A wrist motor turns a second motor's sleeve through a short shaft; this part is that shaft.
- Datum: the open end of the driven sleeve, 36 mm outside and 32.5 mm inside, with two opposed 3 mm cross holes 5 mm in from its end.
- Going away from the sleeve, a slip-ring rotor of 10 mm bore lies from 8.5 to 37.5 mm, and an 8 mm bearing from 38.5 to 44.5 mm.
- The motor's coupling has a slot 4.2 mm wide, open at 47 mm and closed at 54.5 mm.
- Two wires of 1.6 mm pass from the slip ring into the sleeve.
- Torque: 4.5 Nm, 6.5 Nm at peak, both ways. No thrust, but for a wave spring's light push through the bearing, toward the sleeve.
- Dry air inside a sealed tube.
- Yearly: 12.

The coupling's slot sets the weakest place: a tang 4 mm thick, milled on an 8 mm stem. At 6.5 Nm its shear stress is about 220 MPa. Stainless 316 would yield there, so I turn the part from quenched and tempered 42CrMo4. It can rust, but it never meets water.

From the tang the diameters rise in order of assembly: 8 mm for the bearing, 10 mm for the slip ring, then a 36 mm flange against the sleeve. The step from 8 to 10 is the bearing's shoulder. The tang is 7 mm long and ends 1 mm short of the slot's floor, so the coupling cannot push on it.

A 32.4 mm spigot goes 10 mm into the sleeve. Two 3 mm holes take pins through the sleeve's wall, at about 190 N each. A 4 mm hole beside the stem passes the wires.

CAD program (build123d, mm):

```python
"""Drive plug. The driven sleeve's open end is at Z = 105, and the tang points to -Z."""

from math import cos, radians, sin, tan
from typing import NamedTuple
from build123d import *

PITCH = {2.5: 0.45, 3: 0.5, 4: 0.7, 5: 0.8, 6: 1, 8: 1.25}
LEAD = 0.5  # lead-in chamfer
ARM_AFT = -97
ARM_SPIGOT = 10
FLANGE_D = 56
CARRIER_D = 36
CARRIER_AT = 257
SLEEVE_L = 152
SLEEVE_BORE = 32.5
SLEEVE_SPIGOT = 10
DOG_AT = 5
TANG_AT = -15
TANG_T = 4
STEM_D = 8
LOCK_NUT_L = 8
SLIP_BORE = 10
SLEEVE_SPRING_ROOM = 1.5
WRIST_SLEEVE_END = ARM_AFT + ARM_SPIGOT + SLEEVE_SPRING_ROOM + SLEEVE_L


def place(origin, z=(0, 0, 1), x=None):
    return Location(Plane(origin, x_dir=x, z_dir=z))


def polar(r, angle):
    return r * cos(radians(angle)), r * sin(radians(angle))


def radial(r, z, angle):
    """On a round about Z, facing out."""
    return place((*polar(r, angle), z), (*polar(1, angle), 0), (0, 0, 1))


def up(x, y, z):
    return Pos(x, y, z)


def eased(points, closed):
    """Lines and arcs through (point, radius) corners; a negative radius is a chamfer."""
    runs = []
    for i, (p, r) in enumerate(points):
        if not r:
            runs.append([p])
            continue
        a, b = ((points[k % len(points)][0] - p).normalized() for k in (i - 1, i + 1))
        turn = radians(a.get_angle(b)) / 2
        middle = [p + (a + b).normalized() * (r / sin(turn) - r)] if r > 0 else []
        reach = r / tan(turn) if r > 0 else -r
        runs.append([p + a * reach, *middle, p + b * reach])
    edges = []
    for run, after in zip(runs, runs[1:] + [runs[0] if closed else None]):
        if len(run) > 1:
            edges.append(Edge.make_three_point_arc(*run) if len(run) == 3 else Edge.make_line(*run))
        if after and (after[0] - run[-1]).length > 1e-6:
            edges.append(Edge.make_line(run[-1], after[0]))
    return edges


def outline(points):
    """A face through corners (x, y) or (x, y, radius), facing +Z."""
    if sum(a[0] * b[1] - b[0] * a[1] for a, b in zip(points, points[1:] + points[:1])) < 0:
        points = points[::-1]
    return Face(Wire(eased([(Vector(p[0], p[1]), p[2] if len(p) > 2 else 0) for p in points], True)))


def half(points):
    """The half section (radius, z) of a round piece."""
    return Plane.XZ * outline(points)


class Bore(NamedTuple):
    """Like holes, each running down -Z of its place. Kinds: drill, flat (flat floor), ream, tap."""
    places: list
    d: float
    depth: float
    kind: str = "drill"
    through: bool = False
    sink: float = 0
    fine: float = 0

    @property
    def pitch(self):
        return self.fine or PITCH[self.d]

    @property
    def drill_d(self):
        if self.kind == "tap":
            return round(self.d - self.pitch + 0.001, 1)
        return round(self.d - (0.2 if self.d <= 13 else 0.5), 1) if self.kind == "ream" else self.d

    @property
    def drill_depth(self):
        return self.depth + (3 * self.pitch if self.kind == "tap" and not self.through else 0)


def bore(bores):
    """Cuts the holes in the part that is being built."""
    for b in bores:
        r, core = b.d / 2, b.drill_d / 2
        points = [(0, 0), *([(b.sink / 2, 0), (r, r - b.sink / 2)] if b.sink else [(r, 0)]), (r, -b.depth)]
        if b.drill_depth > b.depth:
            points += [(core, -b.depth), (core, -b.drill_depth)]
        points.append((0, -b.drill_depth - (0 if b.through or b.kind == "flat" else core / tan(radians(59)))))
        with Locations(*b.places):
            add(Solid.revolve(half(points), 360, Axis.Z), mode=Mode.SUBTRACT)


def mill_flat(x, z0, z1, angle=0):
    """Takes away all that lies beyond x between two heights."""
    with Locations(Rot(0, 0, angle) * Pos(x, 0, z0)):
        Box(FLANGE_D, FLANGE_D, z1 - z0, align=(Align.MIN, Align.CENTER, Align.MIN), mode=Mode.SUBTRACT)


PLUG_AT, STUB_AT = CARRIER_AT - SLEEVE_L, WRIST_SLEEVE_END + TANG_AT
DRIVE_PLUG = [(0, STUB_AT), (STEM_D / 2 - 0.005, STUB_AT, -1), (STEM_D / 2 - 0.005, WRIST_SLEEVE_END), (SLIP_BORE / 2 - 0.02, WRIST_SLEEVE_END, -0.3),
              (SLIP_BORE / 2 - 0.02, PLUG_AT - 5, 1), (CARRIER_D / 2, PLUG_AT - 5, -0.3), (CARRIER_D / 2, PLUG_AT),
              (SLEEVE_BORE / 2 - 0.05, PLUG_AT), (SLEEVE_BORE / 2 - 0.05, PLUG_AT + SLEEVE_SPIGOT, -LEAD), (0, PLUG_AT + SLEEVE_SPIGOT)]
PLUG_WAY_R = 8.5
DRIVE_PLUG_HOLES = [Bore([radial(SLEEVE_BORE / 2, PLUG_AT + DOG_AT, a) for a in (90, 270)], 3, 7, "ream"),
                    Bore([up(PLUG_WAY_R, 0, PLUG_AT + SLEEVE_SPIGOT)], 4, SLEEVE_SPIGOT + 5, through=True)]


def mill_tang(sleeve_end):
    for angle in (0, 180):
        mill_flat(TANG_T / 2, sleeve_end + TANG_AT, sleeve_end - LOCK_NUT_L, angle)


with BuildPart() as plug:
    revolve(half(DRIVE_PLUG), Axis.Z)
    mill_tang(WRIST_SLEEVE_END)
    bore(DRIVE_PLUG_HOLES)

result = plug.part
```
